A 3.6 kg battery slides into a hotel delivery robot from behind and must stay put when the robot bumps backward into its charger. A technician takes this holder off at every battery swap.
- The pack is 120 mm wide, 76 mm high and ends in a flat rear face with 3 mm rounded edges.
- Below the pack, in the plane of its rear face, a steel face offers M4 threads at x ±14 from the centre. The pack's underside is 11.5 mm above these threads, and its top 87.5 mm.
- Soft foam ahead of the pack pushes it rearward.
- Sockets on the rear face take up x −49 to −35 and must stay free.
- Load: 100 N rearward, and the pack may not hop upward.
- 3,000 a year.

It has to stop the pack in two directions, so it is a strip with one bend: up the rear face, then 18 mm forward over the top. Laser-cut and bent DC01 sheet of 1.5 mm does this, zinc plated.

The rigid pack bears on the strip mainly at its lower edge, about 14.5 mm above the screws. At the screw holes 40 mm of width is left, so 100 N makes 100 × 14.5 / 15 = 97 MPa. That is below the sheet's yield.

The strip is 50 mm wide. Its edge at x −25 leaves 10 mm to the sockets, so plugs can stay in while it is fitted. The holes are 5 mm for M4 screws: the technician pushes the hook down onto the pack before tightening, and the pack can't rattle upward.

CAD program (build123d, mm):

```python
"""Battery strap. Its wide holes let it be pushed down onto the pack.

It is drawn where it sits in the robot: z counts up from the floor, with the screws at z = 103,
and y points rearward from the robot's middle, with the pack's rear face at y = 215.5.
"""

import math
from build123d import *

ADD = Mode.ADD
CUT = Mode.SUBTRACT
Z = Vector(0, 0, 1)
SIDES = (1, -1)  # the robot's left, then its right
PLATE_Z = 30
STEEL = 3
PLATE_TOP = PLATE_Z + STEEL
CASTER_Y = 172
BEAM_HALF = 42
BEAM_Z = 88
BEAM_FACE, BEAM_SCREW_Z = CASTER_Y + BEAM_HALF, BEAM_Z + 15
BATTERY, STRAP_T, STRAP_HALF, STRAP_HOOK = (120, 200, 76), 1.5, 25, 18
TRAY_PROP_H = 80
TRAY_SCREW_X = 42
STRAP_SCREW_X = 14


def outline(corners, grow=0.0):
    """A closed wire in the XY plane through corners (x, y) or (x, y, radius), grown outward."""
    points = [Vector(*c[:2]) for c in corners]
    hand = math.copysign(1, sum(a.cross(b).Z for a, b in zip(points, points[1:] + points[:1])))
    ends, edges = [], []
    for k, corner in enumerate(corners):
        come, go = (points[k] - points[k - 1]).normalized(), (points[(k + 1) % len(points)] - points[k]).normalized()
        turn = math.atan2(come.cross(go).Z, come.dot(go))
        p = points[k] + (come + go).cross(Z).normalized() * (hand * grow / math.cos(turn / 2))
        r = corner[2] + grow * math.copysign(1, turn * hand) if len(corner) > 2 and corner[2] else 0
        back = r * abs(math.tan(turn / 2))
        ends.append((p - come * back, p + go * back))
        if r:
            edges.append(Edge.make_three_point_arc(ends[-1][0], p + (go - come).normalized() * (r / math.cos(turn / 2) - r), ends[-1][1]))
    edges += [Edge.make_line(a[1], b[0]) for a, b in zip(ends, ends[1:] + ends[:1]) if (a[1] - b[0]).length > 1e-5]
    return Wire.combine(edges)[0]


def side_plane(x):
    """Sketch plane with y, z."""
    return Plane.YZ.offset(x)


def front_plane(y):
    """Sketch plane with x, z."""
    return Plane.XZ.offset(-y)


def holes(plane, points, d, depth=8.0):
    """Cuts a pattern of holes to both sides of a plane, in the part that is being built."""
    with BuildSketch(plane) as pattern:
        with Locations(*points):
            Circle(d / 2)
    extrude(pattern.sketch, amount=depth, both=True, mode=CUT)


def pad(planes, corners, start, end, mode=ADD):
    """Sketches an outline and extrudes it, in the part that is being built."""
    with BuildSketch(planes(start)) as sketch:
        add(Face(outline(corners)))
    extrude(sketch.sketch, amount=abs(end - start), dir=(planes(end).origin - planes(start).origin).normalized(), mode=mode)


def folded(planes, path, t, start, end, radius=None):
    """Adds sheet of thickness t that lies left of a path, bent at each corner to an inside radius of t."""
    points, near, far = [Vector(*p) for p in path], [], []
    ways = [(b - a).normalized() for a, b in zip(points, points[1:])]
    for p, come, go in zip(points, ways[:1] + ways, ways + ways[-1:]):
        q, turn = p + Z.cross(come + go) * (t / (1 + come.dot(go))), come.cross(go).Z
        inside = radius or t
        r_near, r_far = (0, 0) if abs(turn) < 1e-6 else (inside + t, inside) if turn > 0 else (inside, inside + t)
        near.append((p.X, p.Y, r_near))
        far.append((q.X, q.Y, r_far))
    pad(planes, near + far[::-1], start, end)


BEAM_FACE_NUTS = [(s * x, BEAM_SCREW_Z) for x in (TRAY_SCREW_X, STRAP_SCREW_X) for s in SIDES]
TRAY_Z, BATTERY_REAR = PLATE_TOP + TRAY_PROP_H, BEAM_FACE + STRAP_T
BATTERY_Z = TRAY_Z + STRAP_T
BATTERY_TOP = BATTERY_Z + BATTERY[2]

with BuildPart() as part:
    folded(side_plane, [(BATTERY_REAR - STRAP_HOOK, BATTERY_TOP), (BATTERY_REAR, BATTERY_TOP), (BATTERY_REAR, BEAM_SCREW_Z - 8)], STRAP_T, -STRAP_HALF, STRAP_HALF)
    holes(front_plane(BATTERY_REAR), BEAM_FACE_NUTS[2:], 5)

result = part.part
```
